When the pump of a pool robot stops, debris must not wash back out of the filter. A non-return flap does this, 30,000 a year.

It covers a port 216 mm wide and 48 high in an upright wall. Take the middle of the port's lower edge as datum. The flat face round the port reaches 112.9 mm to each side, from 4.9 below the datum to 59.9 above it. Four plastic pegs, 3.6 mm thick, stand 55 mm above the datum at 30 and 90 mm to each side. After assembly their ends are formed into 6 mm heads. Side walls stand 117 mm from the middle.

In operation 14 m³/h pushes the flap open, with leaves and pieces up to 10 mm, so it should give way almost freely. Nothing but its own weight and stiffness shuts it. When the robot is lifted out of the pool, the inlet ahead of the port runs empty while the filter behind it is still full of water. The water is chlorinated or salted, at 5 to 45 °C.

The water reaches only about 0.4 m/s in the port and pushes with only about 1 N. A rigid flap would need a hinge that sand can jam, so I let a rubber flap bend along its upper edge. EPDM stands chlorine and salt, and it is denser than water, so it hangs shut. At the bend it is 1 mm thick, which gives easily; 2 mm would be eight times as stiff.

The flap is a rectangle, 224 × 64 mm, moulded in two thicknesses. It overlaps the port by 4 mm at the sides and below, and stays clear of the side walls. Above the port it runs 12 mm up, past the pegs. The four holes are 3.7 mm, a close fit on the pegs, and the 6 mm heads keep the rubber from pulling off. The corners are rounded to 3 mm.

When the robot is lifted out, the flap has to hold the debris against the water behind it. Water that stands only to the port's upper edge presses on it with about 240 Pa on average. That would bow 1 mm of rubber (modulus about 5 N/mm²) by some 20 mm across the port, and its lower edge, with 4 mm of overlap, would be pulled through. Bars across the port would hold it, but leaves would hang on them. Instead, the flap is 3 mm thick from its lower edge to 48 mm up, with the extra rubber on the filter's side; the rest is 1 mm. At 3 mm it is 27 times as stiff, so even at twice that pressure, with the filter full, it bows by only about 2 mm. The 8 mm of thin rubber left below the pegs' heads are its hinge: about 9 N mm bend them by 45°, and the water's 1 N gives about 24 N mm. A plain 1 mm flap could be cut from sheet with a steel-rule die; this one needs a mould.

CAD program (build123d, mm):

```python
"""Inlet flap: x across, y up, z through the rubber, toward the port.

The origin is the middle of the flap's lower edge, 4 mm below the port's lower edge.
PORT (half width, lower and upper edge) and FLAP_PEG_Z count heights from a level 150 mm below the port's lower edge.
"""

from build123d import *

CUT = Mode.SUBTRACT
PORT, FLAP_PEGS, FLAP_PEG_Z = (108, 150, 198), (-90, -30, 30, 90), 205
FLAP_PEG = (3.6, 6, 1.2)  # shank, and the size and thickness of its staked head
FLAP_SIZE, FLAP_THICK, FLAP_HOLE = (PORT[0] + 4, PORT[1] - 4, FLAP_PEG_Z + 5), 1, FLAP_PEG[0] + 0.1
FLAP_PANEL = (48, 3)  # the thick part: its height from the lower edge, and its thickness

# Keeps the debris in when the pump stops
half, low, high = FLAP_SIZE
with BuildPart() as flap:
    with BuildSketch():
        RectangleRounded(2 * half, high - low, 3, align=(Align.CENTER, Align.MIN))
        with Locations([(x, FLAP_PEG_Z - low) for x in FLAP_PEGS]):
            Circle(FLAP_HOLE / 2, mode=CUT)
    extrude(amount=FLAP_THICK)
    # Thicker over the port, on the filter's side, so that the water in a lifted robot doesn't push it through
    with BuildSketch():
        RectangleRounded(2 * half, high - low, 3, align=(Align.CENTER, Align.MIN))
        with Locations((0, FLAP_PANEL[0])):
            Rectangle(3 * half, high - low, align=(Align.CENTER, Align.MIN), mode=CUT)
    extrude(amount=FLAP_THICK - FLAP_PANEL[1])

result = flap.part
```
